- It drives one finger of a robot gripper. A worm turns it, and it turns the finger's crank.
- Worm: hardened and polished steel, single start, right-hand, module 1, 12 mm pitch diameter, 14 mm over the crests, 20° pressure angle. Its axis crosses at right angles, 18 mm away.
- One turn of the worm moves the wheel 15°.
- Wheel and crank turn together on a 5 mm steel pin. A 3 mm dowel, 7 mm from the pin's centre, locks them to each other.
- The crank's fork straddles the wheel and leaves 8.2 mm between its cheeks.
- Torque: 3 N m rated, 6.4 N m when the finger stalls.
- Greased; slow and often reversed.
- 150 a year.

A turn of 15° means 24 teeth, and at module 1 the pitch diameter is 24 mm, which suits the 18 mm between the axes.

Against a hard, polished worm the wheel should be the softer partner and slide well, so it is phosphor bronze. At 6.4 N m the teeth carry 6.4 / 0.012 = 533 N. One tooth alone, 8 mm wide and about 1.5 mm thick, would see 44 MPa in shear.

The rim is throated: it wraps the worm, so each tooth bears along a line and not at a point. The blank is turned and reamed. A ball mill then cuts throat and gaps, whose roots are round.

The bore has 0.05 mm of play on the pin. The dowel's hole is 2.98 mm for a press fit. At stall the dowel takes 6.4 / 0.007 = 914 N, or 38 MPa on the bronze.

The model, in CadQuery:

```python
"""Worm wheel. Throated, so that each tooth bears on the worm along a line; a tooth stands on x."""

import math
import cadquery as cq

CRANK_ANGLE = 15
MAIN_PIN = 5
RUNNING = 0.05
PIN_SEAT = 2.98


class WORM:
    module = 1
    pitch_d = 12
    teeth = 24
    face = 8
    rim = 27
    pressure = 20
    backlash = 0.1
    key_r = 7


WORM_CENTRES = (WORM.pitch_d + WORM.module * WORM.teeth) / 2


def polar(r, angle):
    return r * math.cos(math.radians(angle)), r * math.sin(math.radians(angle))


def turned_by(point, angle):
    c, s = polar(1, angle)
    return point[0] * c - point[1] * s, point[0] * s + point[1] * c


def make_ring(bore, outside, width):
    """A plain ring, standing on z = 0."""
    return cq.Workplane("XY").circle(outside / 2).circle(bore / 2).extrude(width)


WHEEL_R = WORM.module * WORM.teeth / 2
KEY_PIN = polar(WORM.key_r, CRANK_ANGLE)


def wheel_flank(side, z, depth):
    """Where a flank of the worm's thread touches the wheel, z off the wheel's middle and so deep past the pitch line."""
    m, slope, high = WORM.module, math.tan(math.radians(WORM.pressure)), WORM.pitch_d / 2 + depth
    r = math.hypot(high, z)
    flank = side * (math.pi * m / 4 + WORM.backlash / 2 - (r - WORM.pitch_d / 2) * slope) + m / 2 * math.atan2(z, high)
    contact = depth / (side * slope * high / r + m / 2 * z / r ** 2)
    return turned_by((contact, depth - WHEEL_R), math.degrees((flank - contact) / WHEEL_R))


def wheel_gap():
    """The gap that the worm rolls out of the wheel's rim on the side of -y; its root is round."""
    m, r = WORM.module, WORM.pitch_d / 2
    sections = []
    for z in ((WORM.face + 0.4) * k / 6 for k in range(-3, 4)):
        foot, root = (math.sqrt((r + deep * m) ** 2 - z ** 2) - r for deep in (0.85, 1.3))
        depths = [foot - (foot + 1.3 * m) * k / 4 for k in range(5)]
        left, right = [[wheel_flank(side, z, depth) for depth in depths] for side in (-1, 1)]
        section = (
            cq.Workplane("XY", origin=(0, 0, z))
            .spline(left[::-1])
            .threePointArc((m / 2 * math.atan2(z, r + root), root - WHEEL_R), right[0])
            .spline(right[1:], includeCurrent=True)
            .close()
        )
        sections.append(section.val())
    return cq.Workplane(obj=cq.Solid.makeLoft(sections))


def wheel_blank():
    """Its throat wraps the worm."""
    throat = (
        cq.Workplane("XZ")
        .moveTo(WORM_CENTRES, 0)
        .circle(WORM.pitch_d / 2 - WORM.module)
        .revolve(360, (0, 0), (0, 1))
    )
    ring = make_ring(MAIN_PIN + RUNNING, WORM.rim, WORM.face)
    return ring.translate((0, 0, -WORM.face / 2)).cut(throat)


gap = wheel_gap()
wheel = wheel_blank()
for k in range(WORM.teeth):
    wheel = wheel.cut(gap.rotate((0, 0, 0), (0, 0, 1), (k + 0.5) * 360 / WORM.teeth))

key_hole = (
    cq.Workplane("XY", origin=(0, 0, -WORM.face))
    .pushPoints([KEY_PIN])
    .circle(PIN_SEAT / 2)
    .extrude(2 * WORM.face)
)

result = wheel.cut(key_hole)
```
